- Lifts a quarter of a 44 g toy quadcopter: 11 g in hover, 16 g at most. Turns clockwise seen from above.
- Driven directly by a small motor: 30,000 rpm in hover; 0.95 mN·m at 36,000 rpm.
- Heights from the motor's top face: the 0.8 mm shaft ends at 5.0; a 2.2 mm bush stands 0.5 high and must not be rubbed; a fixed cap with a 5.0 mm hole reaches 1.2; the aircraft's back, over which the blades fold, reaches 4.0 along its middle, 19 mm from the nearest folded shaft, and falls away to both sides.
- Room: 29 mm radius from the shaft.
- When the aircraft folds, the next propeller's shaft lies 13 mm along the body and 1.3 mm across from this one, at the same height. Parked 27° aslant, the blades must lie side by side, 7.1 mm apart.
- Goes on by hand pressure, comes off for replacement, and hits furniture often.
- 400,000 a year.

Blades this thin will strike table legs, so I choose PA6, which bends where ABS would snap, and mould hub and blades in one piece.

The diameter is 43.6 mm, well inside the room, since the motor drives it without gears and has little torque. Seen from above, the blade is at most 6.0 mm wide, which passes the parked neighbour at 7.1 mm. Pitch falls from 26° at the axis by 0.65° per mm, to about 12° at the tip. The blade is a cambered plate 0.65 mm thick. At 36,000 rpm each one, about 73 mg at a mean radius of 12 mm, pulls 12 N on a root of some 2 mm², or about 6 MPa.

A plain press bore would need a very close size on a 0.8 mm shaft. I make it 0.86 mm, with three crush ribs that each bite 0.05 mm. The bore's floor stops on the shaft's end, which leaves the hub 0.5 mm above the bush. A 0.55 mm hole vents it, and the 3.1 mm neck clears the cap. The blades hang lowest some 11 mm from the shaft, at 4.0 mm above the motor's top face; over the middle of the back, 19 mm out, they are at 4.3 mm and clear it by about 0.3 mm.

The part in CadQuery (millimetres):

```python
"""Propeller A. Heights count from the ground on which the aircraft stands: the motor's top face is at z = 25.4."""

from math import hypot, radians, tan
import cadquery as cq

SIDES = (1, -1)
MOTOR_L = 17.0
MOTOR_SEAT = 8.4
MOTOR_TOP = MOTOR_SEAT + MOTOR_L
SHAFT_D = 0.8
SHAFT_OUT = 5.0
HUB_BORE, CRUSH_D, SHAFT_GRIP = 0.86, 0.3, 0.1  # the bore is clear, and three crush ribs in it grip the shaft
HUB_D, HUB_NECK_D, HUB_TOP, HUB_STEP, HUB_BOTTOM, HUB_VENT = 3.4, 3.1, 32.3, 29.3, 26.4, 0.55
SHAFT_TOP = MOTOR_TOP + SHAFT_OUT
BLADE_Z = 30.6
BLADE = [(1.0, 2.2), (2.5, 3.4), (5, 4.3), (8, 5.2), (11, 5.8), (14, 6.0), (17, 5.6), (19.5, 4.5), (21, 3.0), (21.8, 1.0)]  # radius, width in plan
BLADE_PITCH, BLADE_TWIST = 26, 0.65  # degrees at the axis, and less for each mm of radius
BLADE_T, BLADE_EDGE, BLADE_CAMBER = 0.65, 0.3, 0.025  # thickness, thickness at the edges, and camber as a share of the width


def slope(degrees):
    return tan(radians(degrees))


def taper(diameter, start, end, draft):
    """An upright pin that has its diameter at height start, and narrows by the draft toward end."""
    radii = [diameter / 2, diameter / 2 - abs(end - start) * slope(draft)][:: 1 if end > start else -1]
    return cq.Workplane(obj=cq.Solid.makeCone(*radii, abs(end - start), cq.Vector(0, 0, min(start, end))))


def blade_slope(radius):
    return slope(BLADE_PITCH - BLADE_TWIST * radius)


def blade_section(radius, width):
    """A cambered plate with bevelled edges; its high edge, toward -y, leads."""
    def at(y, lift):
        return (y, BLADE_Z - y * blade_slope(radius) + lift)

    half, bevel, camber = width / 2, min(0.35, width / 4), BLADE_CAMBER * width
    thick = BLADE_T * hypot(1, blade_slope(radius))
    upper, lower = ([at(-half, s * BLADE_EDGE / 2), at(bevel - half, s * thick / 2), at(0, s * thick / 2 + camber), at(half - bevel, s * thick / 2), at(half, s * BLADE_EDGE / 2)] for s in SIDES)
    return (
        cq.Workplane("YZ", origin=(radius, 0, 0))
        .moveTo(*upper[1])
        .threePointArc(upper[2], upper[3])
        .lineTo(*upper[4])
        .lineTo(*lower[4])
        .lineTo(*lower[3])
        .threePointArc(lower[2], lower[1])
        .lineTo(*lower[0])
        .lineTo(*upper[0])
        .close()
        .val()
    )


def make_propeller_a():
    """Turns clockwise, seen from above."""
    hub = taper(HUB_D, HUB_STEP, HUB_TOP, 0.5).faces(">Z").edges().fillet(0.4)
    hub = hub.union(taper(HUB_NECK_D, HUB_STEP, HUB_BOTTOM, 0.5))
    blade = cq.Workplane(obj=cq.Solid.makeLoft([blade_section(*row) for row in BLADE]))
    propeller = hub.union(blade).union(blade.rotate((0, 0, 0), (0, 0, 1), 180))
    propeller = (
        propeller.faces("<Z")
        .workplane(origin=(0, 0, HUB_BOTTOM))
        .cskHole(HUB_BORE, SHAFT_D + 0.5, 90, SHAFT_TOP - HUB_BOTTOM)  # its floor stops on the shaft's end
        .faces("<Z")
        .workplane(origin=(0, 0, HUB_BOTTOM))
        .hole(HUB_VENT, HUB_TOP - HUB_BOTTOM)
    )
    ribs = (
        cq.Workplane("XY", origin=(0, 0, SHAFT_TOP))
        .polarArray((SHAFT_D - SHAFT_GRIP + CRUSH_D) / 2, 0, 360, 3)
        .circle(CRUSH_D / 2)
        .extrude(HUB_BOTTOM + 0.6 - SHAFT_TOP)
    )
    return propeller.union(ribs)


result = make_propeller_a()
```
